Background: the back of a talking robot's head holds its speaker and its talk button, and closes on a front shell.

Heights are from the floor, depths backward from the seam.

- Front shell: outline 76.8 mm wide, 87.8 to 154 mm high, with screw bosses at (±16, 147) and (±24, 95), and a rib in the middle of the crown, from 143.9 mm up, that ends at the seam.
- Between the shells: two 28 mm ears, two antennae, and a neck with a 14 mm journal.
- The neck's lug, 6 mm wide, reaches 11.6 mm from the axis and points forward. It must stop the head at 90 degrees each way, under 0.88 N m.
- Speaker: 28 mm across, 5 mm thick, cone 24 mm, at height 119, facing back. Its 1 mm foam gasket is to be squeezed to 0.7 mm by a clamp fixed 18 mm to each side.
- Talk button: 11 x 9.6 mm, in the crown, centred 5 mm behind the seam, on a board 14.4 x 13 x 1 mm at height 144.2.
- Depth at most 36 mm; 50,000 a year.

I lay every opening in one direction, fore and aft, so that a plain two-part mould forms this ABS shell. It is 32 mm deep with 1.8 mm walls.

The sound leaves through seven slots, 1.5 mm wide and 12 to 22 mm long. Together they open about 183 mm², some 40 % of the cone's area. The speaker sits in a 28.3 mm pocket on a ring-shaped ledge, and the clamp's two bosses stand beside it.

The talk button's notch is open at the seam. Button and board slide into grooves from there, and the front shell's rib shuts them in, so neither needs a screw.

The four closing screws sit in 4.4 mm wells that run down to a 2 mm floor at the seam. An 8 mm screw then has 6 mm in the front shell.

Two ribs, 2.6 mm wide and starting 3 mm behind the neck's axis, meet the lug at 90 degrees. Each takes 0.88 N m / 10.4 mm = 85 N.

The part in build123d (millimetres):

```python
"""Helmet rear.

Built from the seam (y = 0) toward -y, with z from the floor; "depth" is the distance from the seam. The piece is turned half round about z when it is placed.
"""

import math
from build123d import *

WALL = 1.8
RIB = 1.2
CORE_DRAFT = 0.7
BOSS_D, PILOT_D, CLEAR_D, WELL_D, WELL_FLOOR = 4.6, 1.6, 2.2, 4.4, 2.0  # for 2 mm tapping screws
PLAY = 0.1
LEAD_IN = 0.4  # at the mouth of a seat
CORD, BULGE = 1.5, 0.35
RINGS = {"neck": (14, 0.25), "shoulder": (6, 0.35), "lift": (4, 0.35), "swivel": (2, 0.35), "elbow": (4, 0.3), "hip": (5, 0.35), "knee": (6, 0.35)}
ROOM = {name: CORD - squeeze for name, (_, squeeze) in RINGS.items()}
BOARD_T = 1.0
HEAD_Z = 119
HELMET = [(0, 154), (16.3, 151), (28, 143.5), (35, 133), (38.4, 117), (37.2, 104), (31, 94), (17, 88.9), (0, 87.8)]
HELMET_REAR = (HELMET, HEAD_Z, 32, 2.15)
THROAT = [(0, 87.3), (10.6, 87.85), (13.5, 91.5), (0, 91.5)]  # the low rim that keeps the chin level round the neck
HELMET_SCREWS, LIP_H, LIP_INSET = [(16, 147), (24, 95)], 1.1, 1.0
WELL_NOTCHES, WELL_NOTCH_W = [(7, 25), (8, 160)], 3.6  # for each of those screws: depth, and degrees outward from upright
EAR_Z = 119.6
EAR_ROOT_X = 36.3
EAR_LEAN = 5.3
EAR_R = 14
EAR_SUNK = 5.2
EAR_FLANGE_R = 15.3
EAR_FLANGE_T = 1.5
EAR_LUG_R = 16.3
EAR_LUG_W = 4
ANTENNA_AT = (28, 0, 156.1)
ANTENNA_LEAN = 16
ANTENNA_COLLAR = 3.3
ANTENNA_WAIST, ANTENNA_GROOVE, ANTENNA_FOOT = 2.2, (12.4, 14.2), 16.7
SPEAKER_D = 28
SPEAKER_SEAT = 26.3
GASKET_T = 1.0
GASKET_SQUEEZE = 0.3
CLAMP_AT = 21.5
CLAMP_X = 18
SPEAKER_AT = SPEAKER_SEAT - GASKET_T + GASKET_SQUEEZE
GRILLE, GRILLE_W, GRILLE_PITCH = [12, 18, 21, 22, 21, 18, 12], 1.5, 3.1
BUTTON = (11, 9.6)
BUTTON_R = 3
BUTTON_Y = 5
BUTTON_Z = 148.2
BUTTON_PLAY = 0.2
BUTTON_BOARD, BUTTON_BOARD_Z, RAIL_X = (14.4, 13), 144.2, (5.8, 8.5)
NECK_R, NECK_Z = 9.3, (84, 89.2)
NECK_JOURNAL, NECK_FLANGE_R, NECK_FLANGE_Z, NECK_LUG_R, NECK_LUG_W = 7, 8.8, (91.9, 93.9), 11.6, 6
NECK_CONE = 3
TO_FRONT = Rot(90, 0, 0)  # turns +z to -y
OUTWARD = Rot(0, 90, 0)  # turns +z to +x
ANTENNA = Pos(ANTENNA_AT) * Rot(0, ANTENNA_LEAN, 0)
EAR_RIM = Pos(EAR_ROOT_X - EAR_SUNK, 0, 0) * Rot(0, -EAR_LEAN, 0)


def across(depth):
    """The sketch plane at that depth: its x and y are the piece's x and z."""
    return Plane.XZ.offset(depth)


def both(*solids):
    return [s for solid in solids for s in (solid, solid.mirror(Plane.YZ))]


def pairs(places):
    return [(side * x, z) for x, z in places for side in (1, -1)]


def post(x, z, d, near, far, draft=CORE_DRAFT):
    """A boss, peg or hole from depth near to far, d across at near; a negative draft narrows it."""
    grown = (far - near) * math.tan(math.radians(draft))
    start = Plane((x, -near, z), x_dir=(0.6, 0, 0.8), z_dir=(0, -1, 0))
    return Solid.make_cone(d / 2, d / 2 + grown, far - near, start) if draft else Solid.make_cylinder(d / 2, far - near, start)


def drafted(sketch, near, far, draft):
    """A sketch drawn out from depth near to far, widening by the draft."""
    face = across(near) * sketch.face()
    return Solid.extrude_taper(face, (0, near - far, 0), -draft) if draft else Solid.extrude(face, (0, near - far, 0))


def wedge(points, near, far, draft=CORE_DRAFT):
    with BuildSketch() as sketch:
        Polygon(*points, align=None)
    return drafted(sketch.sketch, near, far, draft)


def rib(x0, x1, z0, z1, near, far, draft=CORE_DRAFT):
    return wedge([(x0, z0), (x1, z0), (x1, z1), (x0, z1)], near, far, draft)


def turned(*profile):
    """A body of revolution about z, from (radius, z) points that start and end on the axis."""
    with BuildPart() as body:
        with BuildSketch(Plane.XZ):
            Polygon(*profile, align=None)
        revolve(axis=Axis.Z)
    return body.solid()


def rod(r, z0, z1):
    return Solid.make_cylinder(r, z1 - z0, Plane.XY.offset(z0))


def mouth(x0, x1, z0, z1, at=0.0):
    """The lead-in of a half seat, where it opens on the seam."""
    return rib(x0 - LEAD_IN, x1 + LEAD_IN, z0 - LEAD_IN, z1 + LEAD_IN, at, at + 0.9, -35)


def layer(z0, z1):
    """What lies between two heights at the neck's journal. Its faces are flat cones, for a mould that parts on the axis."""
    slope = math.tan(math.radians(NECK_CONE))
    inner, outer = NECK_JOURNAL * slope, (12 - NECK_JOURNAL) * slope
    return turned((0, z0 - inner), (12, z0 + outer), (12, z1 - outer), (0, z1 + inner))


def marks(half, inset):
    """Forty points with their headings round a symmetric outline, set in by inset."""
    side = Edge.make_spline([Vector(x, 0, z) for x, z in half], tangents=[(1, 0, 0), (-1, 0, 0)])
    right = [(side.position_at(k / 20), side.tangent_at(k / 20)) for k in range(21)]
    right = [(p + Vector(t.Z, 0, -t.X) * inset, t) for p, t in right]
    return right + [(Vector(-p.X, 0, p.Z), Vector(t.X, 0, -t.Z)) for p, t in right[-2:0:-1]]


def loop(points, depth, start, size=1.0, pole=0.0):
    points = points[start:] + points[:start + 1]
    places = [Vector(p.X * size, -depth, pole + (p.Z - pole) * size) for p, _ in points]
    return Wire([Edge.make_spline(places[k:k + 21], [points[k][1], points[k + 20][1]], parameters=list(range(21))) for k in (0, 20)])


def sleeve(half, near, far, inset, draft=0.0):
    """An outline drawn out from depth near to far; it is set in by inset at near, and widens by the draft."""
    end = inset - (far - near) * math.tan(math.radians(draft))
    return Solid.make_loft([loop(marks(half, inset), near, 9), loop(marks(half, end), far, 9)], ruled=True)


def dome(shape, inset=0.0):
    """Half of a rounded body: its outline at the seam, drawn in to a pole. It leaves the seam with 1.5 degrees of draft or more."""
    half, pole, depth, full = shape
    points, sections = marks(half, inset), []
    for k in range(11):
        c, s = math.cos(math.radians(8.7 * k)), math.sin(math.radians(8.7 * k))
        reach = (c ** full + s ** full) ** (-1 / full)
        sections.append(loop(points, (depth - inset) * reach * s, 0, reach * c * (1 - 0.03 * reach * s), pole))
    return Solid.make_loft(sections)


def seam_lip(half, zones, near, far, play):
    """The step in a seam, over these stretches of it: (x0, x1, z0, z1) on the left side."""
    with BuildPart() as lip:
        add(sleeve(half, near, far, LIP_INSET - play, 3 * (play == 0)))
        add(sleeve(half, near - 1, far + 1, WALL - 0.03 + 2 * play), mode=Mode.SUBTRACT)
        add(both(*(rib(x0 - play, x1 + play, z0 - play, z1 + play, -3, 3, 0) for x0, x1, z0, z1 in zones)), mode=Mode.INTERSECT)
    return lip.solids()


def screw_boss(x, z, near, far):
    return post(x, z, BOSS_D, near, far)


def pilot(x, z, near, length):
    """A tapping screw's hole, with its lead-in."""
    return Pos(x, -near, z) * TO_FRONT * turned((0, -0.1), (PILOT_D / 2 + 0.35, -0.1), (PILOT_D / 2, 0.35), (PILOT_D / 2 - 0.07, length), (0, length))


def well(x, z, far):
    """The recess and the clearance hole of a screw that closes two halves."""
    return [post(x, z, WELL_D, WELL_FLOOR, far), post(x, z, CLEAR_D, -1, WELL_FLOOR + 1, 0)]


def ear_seat():
    """The ear's hole, and the slot of its flange: it narrows from the seam, and pinches the flange fore and aft."""
    slot = OUTWARD * rod(EAR_FLANGE_R + 0.05, -1, 3) & rib(-PLAY, EAR_FLANGE_T + PLAY, -20, 20, 0, 17, -0.5)
    key = rib(-PLAY, EAR_FLANGE_T + PLAY, -EAR_LUG_R - PLAY, -EAR_R, 0, EAR_LUG_W / 2 + PLAY, -0.5)
    hole = OUTWARD * rod(EAR_R + 0.2, 27, 45) & EAR_RIM * rib(EAR_FLANGE_T / 2, 20, -20, 20, -20, 20, 0)
    return [hole, *(EAR_RIM * s for s in (slot, key, OUTWARD * rod(EAR_R - 1.4, -3, 1), mouth(-PLAY, EAR_FLANGE_T + PLAY, -EAR_FLANGE_R, EAR_FLANGE_R)))]


def ear_ribs():
    """The wall that the ear's flange bears on when it is pushed in, and the ribs that hold the flange to it."""
    wall = EAR_RIM * rib(-RIB - PLAY, 0.2, -EAR_R - 3.6, EAR_R + 3, 0, 24, 0.5)
    return [wall, *(EAR_RIM * rib(0, 9, z0, z1, 0, 24, 0.5) for z0, z1 in ((-EAR_R - 3.6, 0.6 - EAR_R), (-6.6, -5.4), (5.4, 6.6), (EAR_R - 0.6, EAR_R + 3)))]


def helmet_seats():
    """What the seam takes hold of: the ears, the antennae and the neck."""
    top, bottom = ANTENNA_GROOVE
    collar = ANTENNA_COLLAR + 0.05
    antenna = turned((0, -7), (collar, -7), (collar, -top), (ANTENNA_WAIST, -top), (ANTENNA_WAIST, -bottom), (collar + PLAY, -bottom), (collar + PLAY, -ANTENNA_FOOT - 0.3), (0, -ANTENNA_FOOT - 0.3))
    r, floor = NECK_JOURNAL + ROOM["neck"], NECK_FLANGE_Z[0] - CORD - BULGE
    neck = (rod(NECK_R + 0.15, 87, 90) & layer(79, NECK_Z[1])).fuse(rod(NECK_JOURNAL + PLAY, 88, 95), rod(r, 89, 96) & layer(floor, 95))
    return [*both(ANTENNA * antenna, *(Pos(0, 0, EAR_Z) * s for s in ear_seat())), neck, mouth(-r, r, floor + LEAD_IN - PLAY, NECK_FLANGE_Z[1])]


def helmet_ribs():
    return [rib(-11.5, 11.5, 86, NECK_FLANGE_Z[0] - PLAY, 0, 20), *both(ANTENNA * rib(-7.2, 4.8, -ANTENNA_GROOVE[1] + PLAY, -8, 0, 22), *(Pos(0, 0, EAR_Z) * s for s in ear_ribs()))]


def helmet_lip(near, far, play):
    """Over the crown and along the jaw."""
    return seam_lip(HELMET, [(RAIL_X[1] + 1, 18, 140, 160), (13, 40, 85, 100.5)], near, far, play)


def button_plan(grow, low, high, draft=0.0):
    """The talk button's outline in the rear half, square at the seam, drawn up between two heights. Its sides lean in toward the back."""
    with BuildPart() as plan:
        for z in (low, high):
            by = grow - (z - low) * math.tan(math.radians(draft))
            wide, long = (size / 2 + by for size in BUTTON)
            with BuildSketch(Plane.XY.offset(z)) as outline:
                Polygon((-wide, long - BUTTON_Y), (PLAY - wide, -long - BUTTON_Y), (wide - PLAY, -long - BUTTON_Y), (wide, long - BUTTON_Y), align=None)
                fillet(outline.vertices().group_by(Axis.Y)[0], BUTTON_R + by)
        loft(ruled=True)
    return plan.solid()


def button_seats():
    """The button's notch in the crown, and the grooves that its wings and its board slide into."""
    half, end, top = BUTTON_BOARD[0] / 2 + 2 * PLAY, BUTTON_BOARD[1] + PLAY, BUTTON_BOARD_Z + BOARD_T
    return [button_plan(BUTTON_PLAY, BUTTON_Z, 156), rib(-half, half, top + RIB, BUTTON_Z + RIB + 2 * PLAY, 0, BUTTON_Y + BUTTON[1] / 2 - 2, -0.5),
            rib(-half, half, BUTTON_BOARD_Z - PLAY, top + PLAY, 0, end, -0.5), mouth(PLAY - half, half - PLAY, BUTTON_BOARD_Z, top)]


def helmet_wall(shape):
    return dome(shape).fuse(turned(*THROAT) & rib(-20, 20, 80, 95, 0, 20, 0)) - dome(shape, WALL)


def well_notches():
    """Where a screw's well runs out through the helmet's slope, its lip is cut back to a land."""
    return both(*(Pos(x, 0, z) * Rot(0, lean, 0) * rib(-WELL_NOTCH_W / 2, WELL_NOTCH_W / 2, 0, WELL_D, depth, 20)
                  for (x, z), (depth, lean) in zip(HELMET_SCREWS, WELL_NOTCHES)))


with BuildPart() as shell:
    add(post(0, HEAD_Z, SPEAKER_D + 2.8, SPEAKER_AT - 1, 34) - post(0, HEAD_Z, SPEAKER_D - 3.6, SPEAKER_AT - 2, 35, -CORE_DRAFT))
    add(helmet_ribs())
    add(both(rib(NECK_FLANGE_R + 0.4, NECK_LUG_R + 0.2, NECK_Z[1], NECK_FLANGE_Z[1], NECK_LUG_W / 2, 20)))  # the neck's stops
    add(both(rib(*RAIL_X, BUTTON_BOARD_Z - RIB - PLAY, 156, 0, 26, 0.5)))  # the rails of the button and its board
    add([post(x, z, WELL_D + 2 * RIB, 0, 26) for x, z in pairs(HELMET_SCREWS)])
    add(both(screw_boss(CLAMP_X, HEAD_Z, CLAMP_AT, 32), rib(SPEAKER_D / 2 + 0.6, CLAMP_X, HEAD_Z - 1.5, HEAD_Z + 1.5, SPEAKER_AT - 1, 32)))
    add(dome(HELMET_REAR, WALL / 2), mode=Mode.INTERSECT)
    add(helmet_wall(HELMET_REAR))
    add(helmet_seats(), mode=Mode.SUBTRACT)
    add(button_seats(), mode=Mode.SUBTRACT)
    add(helmet_lip(-1, LIP_H + PLAY, PLAY), mode=Mode.SUBTRACT)
    add([s for x, z in pairs(HELMET_SCREWS) for s in well(x, z, 30)], mode=Mode.SUBTRACT)
    add(well_notches(), mode=Mode.SUBTRACT)
    add([post(0, HEAD_Z, SPEAKER_D + 0.3, SPEAKER_AT - 2, SPEAKER_SEAT, 0), *both(pilot(CLAMP_X, HEAD_Z, CLAMP_AT, 5.1))], mode=Mode.SUBTRACT)
    with BuildSketch(across(SPEAKER_SEAT)):  # sound grille
        for k, length in enumerate(GRILLE):
            with Locations((0, HEAD_Z + (k - len(GRILLE) // 2) * GRILLE_PITCH)):
                SlotOverall(length, GRILLE_W)
    extrude(amount=8, mode=Mode.SUBTRACT)

result = shell.part
```
